- Job: carries the right end of the beam that holds six upturned spirit bottles over a table-top drinks dispenser.
- Datum: middle of the post's foot, on top of the base; x along the machine, y to the rear.
- Base: 18 mm plywood with two countersunk 6.4 mm holes at x ±16, y 0. Screws of 6 mm come up through them and reach 42 mm above the base.
- Beam: 40 mm thick and 70 mm high, its top 320 mm above the base. It ends in a central tenon 17 mm thick, 70 mm high and 68 mm long, from x −34 to +34.
- Load: up to 60 N downwards, 95 mm in front of the post's middle.
- Indoors, in full view of guests, with splashes of drink.
- 20 a year.

The post has to hold the beam square and resist tipping forwards. I make it from planed beech, 68 × 40 × 320 mm: as wide as the tenon is long and as thick as the beam, so all faces end flush.

A slot 17.1 mm wide and 70 mm deep, open at the top and on both sides, takes the tenon. It leaves 0.1 mm for glue and two cheeks of 11.5 mm, which give long-grain glue faces on both sides. The load bends the cheeks with 60 N × 95 mm = 5.7 N m, about 0.3 MPa.

At the foot the load acts 75 mm ahead of the front edge, and the screws hold 20 mm behind it: 225 N, or 113 N each. Pilot holes of 4.2 mm, 42 mm deep, let the screws bite over their full reach without splitting the end grain. The top edges have a 1.5 mm chamfer. Sawing, one milled slot and two drilled holes need no tooling; varnish keeps drinks out.

The part in FreeCAD (millimetres):

```python
"""Right post."""

import FreeCAD as App
import Part
from FreeCAD import Vector

PILOT = {2.9: 2.2, 3.5: 2.7, 4.2: 3, 4.8: 3.4, 6: 4.2}
PLY = 18
PORTAL_T = 40
PORTAL_TOP = 338
POST_W, BEAM_H, TENON, GLUE_GAP, PORTAL_CHAMFER = 68, 70, 17, 0.1, 1.5
POST_H = PORTAL_TOP - PLY
POST_SCREWS = (-16, 16)
POST_PILOT_DEPTH = 42


post = Part.makeBox(POST_W, PORTAL_T, POST_H, Vector(-POST_W / 2, -PORTAL_T / 2, 0))
top_edges = [e for e in post.Edges if e.CenterOfMass.z > POST_H - 0.01]
post = post.makeChamfer(PORTAL_CHAMFER, top_edges)

# bridle for the beam's tenon
slot_w = TENON + GLUE_GAP
post = post.cut(
    Part.makeBox(POST_W, slot_w, BEAM_H, Vector(-POST_W / 2, -slot_w / 2, POST_H - BEAM_H))
)

for u in POST_SCREWS:
    post = post.cut(Part.makeCylinder(PILOT[6] / 2, POST_PILOT_DEPTH, Vector(u, 0, 0)))

result = post
Part.show(result)
```
